Fingertip knob for the end of a 5 mm steel rod that selects prisms in a microscope. The rod ends in a square shoulder with an M3 stub 5.5 mm long, whose first 1.5 mm is undercut. Users push and pull it with a few newtons, often in gloves and in a dim room, and don't turn it. Light must not glint off it toward the operator. It gets wiped with alcohol. We build 80 microscopes a year, with one knob each.

For pushing and pulling, a short cylinder a little larger than the rod is enough: 9 mm across and 9 long, so it stands 2 mm proud of the rod all round. The inner edge is a long bevel, 1 mm over 2, that a gloved fingertip can get behind; the outer edge has a 1 mm chamfer.

The M3 thread is 6.3 mm deep, so the 5.5 mm stub can't bottom and the knob's 7 mm end face seats on the rod's shoulder. The tap drill's point ends about 8 mm in and leaves the outer face closed by nearly 1 mm.

Turned 6061 bar is cheap at this size, and black anodising stands alcohol. It keeps the sheen of the turned surface, though, so the knob is bead-blasted matt first, with its hole plugged, and then doesn't glint.

CAD program (build123d, mm):

```python
"""Rod knob."""

from functools import cache
from build123d import *

ADD = Mode.ADD
CUT = Mode.SUBTRACT
HERE = Location()
PITCH = {2: 0.4, 2.5: 0.45, 3: 0.5, 4: 0.7, 5: 0.8, 6: 1}


def shape(points):
    """A flat outline through corners (u, v) or (u, v, radius)."""
    with BuildSketch() as sketch:
        with BuildLine():
            Polyline(*[p[:2] for p in points], close=True)
        make_face()
        for u, v, radius in (p for p in points if len(p) == 3 and p[2]):
            fillet(sketch.vertices().sort_by_distance((u, v, 0))[0], radius)
    return sketch.sketch


def turned(profile, mode=ADD, places=(HERE,)):
    """A half section of corners (radius, z), revolved about z at each place."""
    with BuildPart() as body:
        revolve(Plane.XZ.location * shape(profile), Axis.Z)
    with Locations(*places):
        add(body.part, mode=mode)


def threaded(d, depth, places, through=False, above=0):
    """A tapped hole that goes down z from each place; a blind one has its tap drill's hole beyond."""
    core = (d - PITCH[d]) / 2
    drilled = depth + 2 * PITCH[d]
    end = [(0, -depth)] if through else [(core, -depth), (core, -drilled), (0, -drilled - 0.6 * core)]
    turned([(0, above), (d / 2, above), (d / 2, -depth), *end], CUT, places)


@cache
def make_rod_knob():
    with BuildPart() as knob:
        turned([(0, 0), (3.5, 0), (4.5, 2), (4.5, 8), (3.5, 9), (0, 9)])
        threaded(3, 6.3, [Rot(180, 0, 0)])
    return knob.part


result = make_rod_knob()
```
